Four rails tie the corner posts of a machine's upper cage together, at the front and the back, on the deck and at the top. The posts are 30 mm square and leave 837 mm between them. From the rail's middle, M5 panel screws enter its outward side at half its height, at 0 and 380 mm either way, except on the top front rail; the front pair also holds a 30 mm upright between them, 72 mm to the left. The heaviest panel weighs 9 kg with its fan and may hang on the three screws of one top rail. The rails stay indoors, are built into 40 machines a year, and should all be alike.

To keep all four alike, each rail is S235 square tube of 30 x 30 x 2, sawn to 837 mm, with the same three 7 mm holes in one side. They take M5 rivet nuts, since a 2 mm wall is too thin for a thread. A rail at the back is turned by half a turn, so that its holes face outward; the top front one leaves them empty.

Matching the posts' 30 mm gives flat welded joints and one plane for the panels. If a 9 kg panel hangs on one rail, each screw carries 30 N. The moment in the middle is 45 x 418.5 - 30 x 380 = 7400 N·mm, or 4 MPa on 1800 mm³. The holes lie at half height, where this bending hardly stresses the wall.

The 3 mm vent for welding is in the underside.

CAD program (FreeCAD, mm):

```python
"""Cage cross rail."""

import FreeCAD as App
import Part
from FreeCAD import Vector

UP = Vector(0, 0, 1)
BACK = Vector(0, 1, 0)


def both(half, middle=0):
    return (middle - half, middle + half)


RIVET_NUT_D = 7
HALF_WIDTH = 450
SHEET = 1.5
FRAME_X = HALF_WIDTH - SHEET
TUBE_VENT = 3
TUBE_CORNER = 1.5
CAGE = 30
CAGE_WALL = 2
CAGE_SCREW_XS = (-380, 0, 380)


def bar(side, span, radius):
    """A square bar along X; radius rounds its long edges."""
    length = span[1] - span[0]
    box = Part.makeBox(length, side, side, Vector(span[0], -side / 2, -side / 2))
    return box.makeFillet(radius, [e for e in box.Edges if e.BoundBox.XLength > length / 2])


def drill(shape, way, points, d, depth):
    return shape.cut([Part.makeCylinder(d / 2, depth, point, way) for point in points])


def square_tube(side, wall, span):
    """With a vent at half its length, for the welding."""
    outer = bar(side, span, TUBE_CORNER * wall)
    inner = bar(side - 2 * wall, span, (TUBE_CORNER - 1) * wall)
    return drill(outer.cut(inner), UP, [Vector(sum(span) / 2, 0, -side / 2)], TUBE_VENT, wall)


part = square_tube(CAGE, CAGE_WALL, both(FRAME_X - CAGE))
part = drill(part, BACK, [Vector(x, -CAGE / 2, 0) for x in CAGE_SCREW_XS], RIVET_NUT_D, CAGE_WALL)

result = part
Part.show(result)
```
